- Holds the soap film that a toy's air stream blows into bubbles.
- Datum: the plane of its three seats in a drip cup, on the air's axis, which rises 55° from the horizontal. Angles count from the feed; 270° is the low side.
- Pegs: 2.9 mm across, 1.5 mm high, at 9 mm radius and 0, 135 and 225°. The first is hollow and delivers 9 ml a minute.
- Cup: ABS, 11.5 mm inner radius.
- Air: from a pipe of 8.2 mm bore and 10 mm outside diameter, ending 1.1 mm below the datum.
- Wiper arm: sweeps at +2.45, out to 7.7 mm radius. Its foot reaches down to +1.8 between 6.1 and 6.7 mm radius. Its hub is 4.2 mm across.
- The arm needs a fixed edge to start each film from.
- Surplus must not run into the air pipe.
- Yearly need: 100,000.

The ring's bore is 9.6 mm, wider than the air pipe's bore, and it flares to 12.2 mm underneath, wider than the pipe's outside, so drips leave outside the pipe. Its top is at +2.3, 0.15 mm under the arm.

A trough, 1 mm wide and 0.8 mm deep, takes the liquid from the hollow peg through a short channel and wets the arm's foot. The inner lip is cut only by the bar's groove. The outer lip has seven notches, 0.4 mm deep, so surplus leaves outward into the cup.

The fixed edge is a bar, 1.8 mm wide, from the low side of the rim to 0.15 mm from the hub. It is flush with the face, and a groove 0.6 mm wide leads liquid along it from the trough.

Three ears with 2.96 mm holes fit the pegs. They reach 11.45 mm, just inside the cup. I mould it in ABS so that it can be cemented to the cup. All grooves open upward, so the mould is a plain pull.

The part in OpenSCAD (millimetres):

```openscad
// Film ring. z runs along the air's axis, with the datum at z = 31.5, and the feed lies on +x.
// Only the bar's groove cuts the inner lip; the surplus leaves outward, by the notches of the outer lip.

$fn = 96;
eps = 0.01;

FEED_R = 9;
RING_Z = 31.5;
RING_TOP = 33.8;
RING_R = [4.8, 7.7];
RING_FLARE = 6.1;
TROUGH_R = [5.9, 6.9];
TROUGH_Z = 33;
SPILL = 0.4;
SPILLS = 12;
PEGS = [0, 135, 225];  // the first is hollow and feeds the ring at its side, level with its centre
PEG_D = 2.9;
EAR_R = 2.45;
BAR_W = 1.8;  // the fixed bar on the low side
WICK = [0.6, 0.4];  // width and depth of the groove that wets the bar and the hub
HUB_R = 2.1;

bore = RING_R[0];
rim = RING_R[1];
inner = TROUGH_R[0];
outer = TROUGH_R[1];
wick = WICK[0];
wick_deep = WICK[1];

module at_pegs() {
    for (angle = PEGS)
        rotate(angle) translate([FEED_R, 0, 0]) children();
}

module body() {
    rotate_extrude()
        polygon([
            [bore, RING_TOP], [bore, TROUGH_Z], [RING_FLARE, RING_Z],
            [rim, RING_Z], [rim, RING_TOP]
        ]);

    // ears
    translate([0, 0, RING_Z])
        linear_extrude(RING_TOP - RING_Z)
            at_pegs() circle(EAR_R);

    // the fixed bar, flush with the ring, reaches the wiper's hub
    translate([0, 0, RING_TOP - 1.4])
        linear_extrude(1.4)
            difference() {
                translate([-BAR_W / 2, -RING_FLARE]) square([BAR_W, RING_FLARE]);
                circle(HUB_R + 0.15);
            }
}

// trough and feed channel
module trough() {
    translate([0, 0, TROUGH_Z])
        linear_extrude(1) {
            difference() {
                circle(outer);
                circle(inner);
            }
            translate([outer - 0.5, -0.9]) square([FEED_R - outer + 0.5, 1.8]);
        }
}

module spills() {
    for (k = [0 : SPILLS - 1]) {
        angle = 360 * k / SPILLS;
        if (min([for (peg = PEGS) abs(angle - peg)]) > 20)
            rotate(angle)
                translate([outer - 0.5, -0.6, RING_TOP - SPILL])
                    cube([rim + 0.1 - outer + 0.5, 1.2, SPILL + 1]);
    }
}

difference() {
    body();
    trough();
    at_pegs()
        translate([0, 0, RING_Z - eps])
            cylinder(d = PEG_D + 0.06, h = RING_TOP - RING_Z + 2 * eps);
    translate([-wick / 2, -outer + 0.5, RING_TOP - wick_deep])
        cube([wick, outer - 0.5, wick_deep + 1]);
    spills();
}
```
